Under the domed lid of a bean hopper, this part turns to open and close the filling window. The lid's inside is a sphere of 61 mm radius, centred on the axis 28 mm below the lid's underside, with a flat crown 31 mm above that underside. The window spans 54° to each side of its middle, between radii of 17 and 49.5 mm. A 15 mm bush on the axis is the pivot, and a spring washer of 18.6 mm presses the part up against the crown with 25 N. A finger knob with a 3 mm stem stands square to the surface, 39° off the axis seen from the sphere's centre and 48° round from the window's middle; it travels 96° between the window's ends. Beans lie below. 1,500 a year.

To follow the lid closely, the shutter is a second dome, pressed from 0.91 mm DC01 sheet and painted. Its outer radius is 60.4 mm, which leaves 0.6 mm below the lid. Only the flat crowns touch, so the spring's friction acts there and the visible dome is not scratched.

The leaf spans 61° to each side, so it laps the window by 7° at both ends. Its outer edge is at 50.5 mm, 1 mm past the window and just short of where the pressing would start to flare. After the 96° swing, 89° of the window is clear.

Round the pivot the leaf grows into a full disc of 34 mm, which gives the spring washer an unbroken seat. The pivot hole is 15.2 mm and the knob's hole 3.2 mm. Both are made after pressing, so that they stay round and in place.

The model, in OpenSCAD:

```openscad
/* Shutter. */

$fn = 96;

SHEET = 0.91;
DOME_R = 61;
DOME_CENTRE = -28;
DOME_H = 31;
DOME_BLEND = 8;
WINDOW_IN = 17;
WINDOW_ANGLE = 54;
WINDOW_CORNER = 7;
SHUTTER_GAP = 0.6;
SHUTTER_R = 50.5;
SHUTTER_ANGLE = 61;
PEG_TILT = 39;
PEG_R = 4;
PEG_STEM_D = 3;
PEG_TURN = asin((PEG_R + 0.05) / DOME_R / sin(PEG_TILT)) - WINDOW_ANGLE;  // against the window's end
BUSH_D = 15;

EPS = 0.1;
ARC_STEP = 2;  // degrees

function polar(radius, angle) = radius * [cos(angle), sin(angle)];

// points of an arc, without its first
function arc(centre, radius, from, to) =
    let (n = ceil(abs(to - from) / ARC_STEP))
    [for (i = [1:n]) centre + polar(radius, from + (to - from) * i / n)];

// half the outline of a dome with a flat crown, from the axis to beyond the shutter's rim
function dome(radius, level) =
    let (
        // height of the blend's centre above the dome's centre, and its distance from the axis
        crown_h = DOME_H - DOME_BLEND - DOME_CENTRE,
        crown_x = sqrt(pow(radius - DOME_BLEND, 2) - pow(crown_h, 2)),
        // the blend meets the dome in line with its centre
        crown_angle = atan2(crown_h, crown_x)
    )
    concat(
        [[0, DOME_H + level], [crown_x, DOME_H + level]],
        arc([crown_x, DOME_H - DOME_BLEND], DOME_BLEND + level, 90, crown_angle),
        arc([0, DOME_CENTRE], radius + level, crown_angle, 30)
    );

module dome_sheet(radius) {
    outside = dome(radius, 0);
    inside = dome(radius, -SHEET);
    rotate_extrude($fn = 180)
        polygon(concat(outside, [for (i = [len(inside) - 1:-1:0]) inside[i]]));
}

module sector(outer, angle) {
    offset(r = WINDOW_CORNER)
        offset(delta = -WINDOW_CORNER)
            polygon(concat([[0, 0], polar(outer, -angle)], arc([0, 0], outer, -angle, angle)));
}

module peg_seat() {
    translate([0, 0, DOME_CENTRE])
        rotate([0, 0, PEG_TURN])
            rotate([0, PEG_TILT, 0])
                translate([0, 0, DOME_R - SHUTTER_GAP])
                    children();
}

module peg_hole() {
    translate([0, 0, -3])
        cylinder(h = 3 + EPS, d = PEG_STEM_D + 0.2);
}

module shutter() {
    difference() {
        intersection() {
            linear_extrude(DOME_H + 2)
                difference() {
                    union() {
                        sector(SHUTTER_R, SHUTTER_ANGLE);
                        circle(WINDOW_IN);  // hub
                    }
                    circle(BUSH_D / 2 + 0.1);  // bore
                }
            dome_sheet(DOME_R - SHUTTER_GAP);
        }
        peg_seat() peg_hole();
    }
}

shutter();
```
